The two halves of a folding ramp turn on this part, which joins them along their full 1,068 mm. Both hinge axes lie at z = 0, at y = ±15. Each half has a socket there with a 12.8 mm bore, 17.8 mm outside diameter and a 10.4 mm mouth, whose lower lip ends level with the axis and must meet this part when the ramp is open. End caps sit at x = ±535.25 with 8.6 mm pegs, 18 mm long, on the axes, and 4 mm rivets at x = ±526.25 and ±510.25. A carrying strap 20 mm wide is held by M4 screws at x = -280, -264, -133, -117, 77, 93 and 260; it must stay clear of the sockets as they turn. The worst load bends this part by 31 N·m. It gets wet and gritty, and 5,000 are made a year.

Everything here runs lengthwise, so one 6061-T6 extrusion does it, drilled in a jig and anodised so that it doesn't gall in the sockets.

Two 12 mm beads sit on the axes. They leave 0.8 mm of play in the bores and are 1.6 mm too wide for the mouths. Each is hollowed to 9 mm, which keeps an even 1.5 mm wall and takes the caps' pegs.

The 2.2 mm web has its underside level with the axes, so it lands on the sockets' lower lips when the ramp is open.

A keel 10 mm wide hangs 8 mm below the web and carries the strap. At that depth the strap's edge is 9.4 mm from each axis, and the sockets sweep 8.9 mm. The keel is slit 4.5 mm wide to let the M4 screws through.

The section has 2,100 mm⁴, so 31 N·m gives 31,000 x 7.5 / 2,100 = 111 MPa at the keel's foot. At 1,069.5 mm long, it ends 0.5 mm short of each cap.

The part in OpenSCAD (millimetres):

```openscad
// Spine. Origin midway between the hinge axes, on the web's underside.

$fn = 96;

RAIL_L = 1068;
EDGE_R = 0.5;
HINGE_Y = 15;
BEADS = [[-HINGE_Y, 0], [HINGE_Y, 0]];
BEAD_D = 12;
BEAD_BORE = 9;
SPINE_T = 2.2;
END_PLAY = 2.5;
CAP_GAP = 0.5;
KEEL_W = 10;  // a slit box under the web holds the strap clear of the sockets
KEEL_H = 8;
KEEL_WALL = 1.5;
CAP_X = (RAIL_L + END_PLAY) / 2;
SPINE_L = 2 * (CAP_X - CAP_GAP);
CAP_HOLES_X = [-9, -25];
RIVET_HOLE = 4.1;
RIVET_HOLES_X = [for (end = [-1, 1], x = CAP_HOLES_X) end * (CAP_X + x)];
STRAP_CLEAR = 4.5;
STRAP_HOLES_X = [-280, -264, -133, -117, 77, 93, 260];
eps = 0.01;

// Profiles are drawn in the YZ plane.
module web() {
    translate([-HINGE_Y, 0]) square([2 * HINGE_Y, SPINE_T]);
}

module at_beads() {
    for (p = BEADS) translate(p) children();
}

module keel_side() {
    // wall, running up into the web
    translate([KEEL_W / 2 - KEEL_WALL, -KEEL_H + EDGE_R])
        square([KEEL_WALL, KEEL_H - EDGE_R + eps]);

    // lip beside the slit, rounded along its underside
    hull() {
        for (y = [STRAP_CLEAR / 2 + EDGE_R, KEEL_W / 2 - EDGE_R])
            translate([y, -KEEL_H + EDGE_R]) circle(r = EDGE_R);
        translate([STRAP_CLEAR / 2, -KEEL_H + EDGE_R])
            square([(KEEL_W - STRAP_CLEAR) / 2, KEEL_WALL - EDGE_R]);
    }
}

module keel() {
    keel_side();
    mirror([1, 0]) keel_side();
}

module spine() {
    rotate([90, 0, 90])
        linear_extrude(height = SPINE_L, center = true) {
            difference() {
                union() {
                    web();
                    at_beads() circle(d = BEAD_D);
                }
                at_beads() circle(d = BEAD_BORE);
            }
            keel();
        }
}

module web_holes(xs, d) {
    for (x = xs)
        translate([x, 0, -eps]) cylinder(d = d, h = SPINE_T + 2 * eps);
}

difference() {
    spine();
    web_holes(STRAP_HOLES_X, STRAP_CLEAR);
    web_holes(RIVET_HOLES_X, RIVET_HOLE);
}
```
